Some motors in our running robot are cooled by water that flows round their housing in a ring-shaped channel. Inlet and outlet lie side by side, so most of the water would take the short way between them. We need a stop that closes this short way.

The channel's floor is 104 mm in diameter and 29 mm wide. A sleeve with a 110.1 mm bore slides over it lengthwise and forms the roof. The two ports are 5 mm holes in the sleeve, their centres 16 mm apart round the circumference; the stop sits midway between them.

The pressure is 0.5 bar, with plain coolant. Sixty a year.

The stop must fill a gap of about 3 mm between two curved walls and let a sleeve slide over it. A soft piece does that without a fitted shape, so I cut it by laser from flat 3 mm EPDM sheet, which stands coolant.

It is 29 mm long, the full width of the channel, and 6 mm wide. That leaves 2.5 mm between its edge and each port, so it can't cover one. Lying flat on the round floor, its long edges stand a few hundredths of a millimetre proud of the sleeve's bore and are squeezed by it.

At 0.5 bar the water pushes with 0.05 MPa × 29 × 3 mm = 4.35 N, so a film of glue on the floor holds it. A slight leak over the top doesn't matter: nearly all the water still goes the long way round.

The part in build123d (millimetres):

```python
"""Baffle. Shuts the channel between the two ports, so that the water goes all round."""

import math
from build123d import *

BODY_D = 110
CHANNEL_Z = (-29, -58)
CHANNEL_D = 104
ADD = Mode.ADD
SKETCH_PLANES = {"X": (Plane.YZ, 1), "Y": (Plane.XZ, -1), "Z": (Plane.XY, 1)}


def rect(u0, u1, v0, v1, radius=0):
    with BuildSketch() as sketch:
        with Locations(((u0 + u1) / 2, (v0 + v1) / 2)):
            RectangleRounded(abs(u1 - u0), abs(v1 - v0), radius) if radius else Rectangle(abs(u1 - u0), abs(v1 - v0))
    return sketch.sketch


def prism(sketch, axis, start, end, mode=ADD):
    """Extrudes a sketch between two coordinates along an axis."""
    plane, way = SKETCH_PLANES[axis]
    return extrude(plane.offset(way * start) * sketch, amount=abs(end - start), dir=plane.z_dir * math.copysign(1, way * (end - start)), mode=mode)


CHANNEL_MIDDLE = sum(CHANNEL_Z) / 2

with BuildPart() as baffle:
    prism(rect(-3, 3, CHANNEL_Z[1] - CHANNEL_MIDDLE, CHANNEL_Z[0] - CHANNEL_MIDDLE), "Z", 0, (BODY_D - CHANNEL_D) / 2)

result = baffle.part
```
